A small laser must point exactly straight down at a sample, and this plate aims it. The laser's round housing, 40 mm across and about 0.1 kg, stands on the plate centred on the beam and has screw holes for M3 at 14 mm to the left and right; a 12.7 mm glass cube is glued down at the centre, and the beam passes on downward. Underneath, at a distance of 10 mm, lies a fixed shelf with three M4 aiming screws from below, at (±22, −22) and (0, 24) mm from the beam, each with a spring between shelf and plate. Once set, the aim is left alone; two plates a year are enough.

The three aiming screws turn in the fixed shelf, so the plate itself has to be their nut. It is 10 mm thick, which gives each M4 screw two and a half diameters of thread and keeps it steady. The springs push the plate up and take out the thread's play. Front and rear screws are 46 mm apart, so one turn of 0.7 mm tilts the beam by 0.9°.

The beam hole is 8 mm. That leaves more than 2 mm of glue face under each side of the 12.7 mm cube. Two M3 threads hold the housing.

The outline is a plain rectangle, 62 × 60 mm, which keeps at least 6 mm from the screws' centres to the edge. It is milled from 6061-T6 and anodised black, which keeps stray light down near the beam.

The model, in build123d:

```python
"""Levelling plate."""

from build123d import *

PITCH = {3: 0.5, 4: 0.7, 5: 0.8, 8: 1.25}
POINT = 0.3  # a 118 degree drill's point, in diameters
BEAM_HOLE = 8
LEVEL_W = 62
LEVEL_L = 60
LEVEL_T = 10
LEVEL_SCREWS = [(-22, -22), (22, -22), (0, 24)]
DRUM_SCREWS = [(-14, 0), (14, 0)]
BASE = (Align.CENTER, Align.CENTER, Align.MIN)
WAYS = {"+X": (1, 0, 0), "-X": (-1, 0, 0), "+Y": (0, 1, 0), "-Y": (0, -1, 0), "+Z": (0, 0, 1), "-Z": (0, 0, -1)}
HOLE_TABLE = []  # every hole cut in the plate: mouth, way out, kind and sizes


def spots(way, level, points=((0, 0),)):
    """Places on the face that looks toward way, at level along that axis; points are the two other coordinates."""
    k = "XYZ".index(way[1])
    return [Plane(origin=(*p[:k], level, *p[k:]), z_dir=WAYS[way]).location for p in points]


def spun(outline):
    """A solid of revolution about Z from (radius, z) corners."""
    return Solid.revolve(Face(Wire.make_polygon([(r, 0, z) for r, z in outline])), 360, Axis.Z)


def hole(places, outline, **row):
    """Cuts the (radius, depth) outline at each place."""
    with Locations(*places):
        add(spun([(0, 0), *((r, -z) for r, z in outline)]), mode=Mode.SUBTRACT)
    HOLE_TABLE.extend(dict(row, at=tuple(p.position), out=tuple(Plane(p).z_dir)) for p in places)


def drilled(places, d, depth, blind=False):
    hole(places, [(d / 2, 0), (d / 2, depth), (0, depth + POINT * d * blind)], kind="drill", d=d, depth=depth, blind=blind)


def tapped(places, m, depth, blind=True, pitch=None):
    """A thread at its major diameter; under a blind one the tap drill runs on for two pitches."""
    pitch = pitch or PITCH[m]
    core, deep = round(m - pitch + 0.001, 1), depth + 2 * pitch * blind
    floor = [(core / 2, depth), (core / 2, deep), (0, deep + POINT * core)] if blind else [(0, depth)]
    hole(places, [(m / 2, 0), (m / 2, depth), *floor], kind="tap", d=m, core=core, pitch=pitch, depth=depth, deep=deep, blind=blind)


with BuildPart() as plate:
    Box(LEVEL_W, LEVEL_L, LEVEL_T, align=BASE)
    drilled(spots("+Z", LEVEL_T), BEAM_HOLE, LEVEL_T)
    tapped(spots("+Z", LEVEL_T, LEVEL_SCREWS), 4, LEVEL_T, blind=False)
    tapped(spots("+Z", LEVEL_T, DRUM_SCREWS), 3, LEVEL_T, blind=False)

result = plate.part
```
